Inside a small drone the camera unit hangs on four rubber dampers above a plastic deck. A hatch in the deck behind it must be closed, and a fan sits there.

Datum: deck top, centre plane, and the plane of the dampers' rear seats; distances run aft.
- Dampers: for 3 mm holes in 1 mm plate, at ±13.6 mm, 32.2 mm up, and ±9.5 mm, 6.5 mm up.
- Deck: pilot holes for 1.7 mm screws at ±8 mm, 6.5 mm aft.
- Hatch: 34 mm wide, 10.6 to 31.0 mm aft. Screwdriver openings continue it to 36.2 mm, 11 to 16 mm from the centre.
- Walls on the deck at ±9 mm, from 31.4 mm aft.
- Cables rise 13.3 to 16.6 mm from the centre, 12.2 to 19.2 mm aft.
- Fan: 20 mm square, 18.5 mm bore, centred 20.5 mm aft, blowing down; two screws at opposite corners, 16 mm pitch. Air must also pass the damper plane.
- Crash: 30 g at 100 g, 21 mm above the deck.
- 1,000 a year.

One angle can hold the camera, close the hatch and carry the fan. I cut it from 1 mm 5052-H32, which suits the dampers, and bend it once.

The upright has an ear round each damper hole and an 18 × 12 mm window for the air. A frontal crash bends it at the foot: 30 N × 21 mm on a strip 25.4 mm wide gives 630 / 4.2 = 150 MPa, below the sheet's yield of roughly 190. That leaves out what the rubber absorbs.

The foot is 36 mm wide, 1 mm past the hatch on each side. Its middle stops just short of the two walls, and two ears run on outside them to cover the screwdriver openings.

An 18.5 mm hole matches the fan's bore. With most of the rest of the hatch covered, the fan's air cannot easily run back up.

A notch 7.8 mm long in each side lets the cables through, so they can be plugged in before the foot goes down.

CAD program (CadQuery, mm):

```python
"""Camera bracket."""

import cadquery as cq

CLEAR = {1.4: 1.6, 1.6: 1.8, 1.7: 1.9, 2: 2.2}
DECK_Z = 22  # top of the deck
TILT_Z = 43
SHEET_T, BEND_R = 1, 1
CRADLE_Y = -56.5
CRADLE_ARM_R = 8.4
DAMPER_GAP, DAMPER_HOLE, EAR_R = 5, 3, 3.2
DAMPERS = [(-13.6, 54.2), (13.6, 54.2), (-9.5, 28.5), (9.5, 28.5)]
BRACKET_Y = CRADLE_Y + SHEET_T + DAMPER_GAP
BRACKET_SCREWS = [(-8, -44), (8, -44)]
BRACKET_HALF = 12.7
HATCH_HALF, HATCH_Y, HATCH_EAR = 18, (-41.5, -19.3), (10.4, -13.6)  # its ears cover the screwdriver openings: x from, y to
HATCH_NOTCH_X, HATCH_NOTCH_Y = 13, (-38.8, -31)  # for the cables
FAN_Y = -30
FAN_BORE = 18.5
FAN_PITCH = 16
FAN_SCREWS = [(s * FAN_PITCH / 2, s * FAN_PITCH / 2) for s in (-1, 1)]


def across(y):
    """The upright plane at y, with x to the right and z up."""
    return cq.Workplane("XZ", origin=(0, y, 0))


def mirrored(half):
    """The corners of a symmetric outline, from those of its right half."""
    return [*half, *[(-x, y) for x, y in reversed(half)]]


def damper_plate(bottom):
    """The upright, with an ear for each damper and the window for the air."""
    (x1, z1), (x0, z0) = DAMPERS[1], DAMPERS[3]
    half = [(x0 + EAR_R, bottom), (x0 + EAR_R, TILT_Z - CRADLE_ARM_R), (x1 + EAR_R, TILT_Z - CRADLE_ARM_R),
            (x1 + EAR_R, z1 + EAR_R)]
    window = (
        across(BRACKET_Y + SHEET_T)
        .center(0, TILT_Z)
        .rect(18, 12)
        .extrude(SHEET_T)
        .edges("|Y")
        .fillet(3)
    )
    return (
        across(BRACKET_Y + SHEET_T)
        .polyline(mirrored(half))
        .close()
        .pushPoints(DAMPERS)
        .circle(DAMPER_HOLE / 2)
        .extrude(SHEET_T)
        .edges("|Y and >Z")
        .fillet(EAR_R - 0.2)
        .cut(window)
    )


def bracket_foot():
    """The bracket's foot from its bend rearward, which covers the hatch."""
    (y0, y1), (n0, n1), (ear_x, ear_y) = HATCH_Y, HATCH_NOTCH_Y, HATCH_EAR
    half = [(BRACKET_HALF, BRACKET_Y + BEND_R + SHEET_T), (BRACKET_HALF, y0), (HATCH_HALF, y0), (HATCH_HALF, n0),
            (HATCH_NOTCH_X, n0), (HATCH_NOTCH_X, n1), (HATCH_HALF, n1),
            (HATCH_HALF, ear_y), (ear_x, ear_y), (ear_x, y1)]
    return (
        cq.Workplane("XY", origin=(0, 0, DECK_Z))
        .polyline(mirrored(half))
        .close()
        .pushPoints([(0, FAN_Y)])
        .circle(FAN_BORE / 2)
        .pushPoints([*BRACKET_SCREWS, *[(x, FAN_Y + y) for x, y in FAN_SCREWS]])
        .circle(CLEAR[1.7] / 2)
        .extrude(SHEET_T)
        .edges("|Z")
        .filter(lambda e: round(e.Center().y, 3) in (y0, n0, n1, ear_y))
        .fillet(1)
        .edges("|Z")
        .filter(lambda e: round(e.Center().y, 3) == y1)
        .fillet(0.5)
    )


def make_camera_bracket():
    """An angle on the deck, from which the camera unit hangs on its dampers.
    The deck's top is z = 22, the dampers' rear seats lie at y = -50.5, and +y runs aft."""
    rise, heel = DECK_Z + BEND_R + SHEET_T, BRACKET_Y + BEND_R + SHEET_T + 0.5
    bend = (
        cq.Workplane("YZ")
        .polyline([(BRACKET_Y, rise + 0.5), (BRACKET_Y, DECK_Z), (heel, DECK_Z), (heel, DECK_Z + SHEET_T),
                   (BRACKET_Y + SHEET_T, DECK_Z + SHEET_T), (BRACKET_Y + SHEET_T, rise + 0.5)])
        .close()
        .extrude(BRACKET_HALF, both=True)
        .edges(cq.selectors.NearestToPointSelector((0, BRACKET_Y, DECK_Z)))
        .fillet(BEND_R + SHEET_T)
        .edges(cq.selectors.NearestToPointSelector((0, BRACKET_Y + SHEET_T, DECK_Z + SHEET_T)))
        .fillet(BEND_R)
    )
    return bend.union(damper_plate(rise)).union(bracket_foot())


result = make_camera_bracket()
```
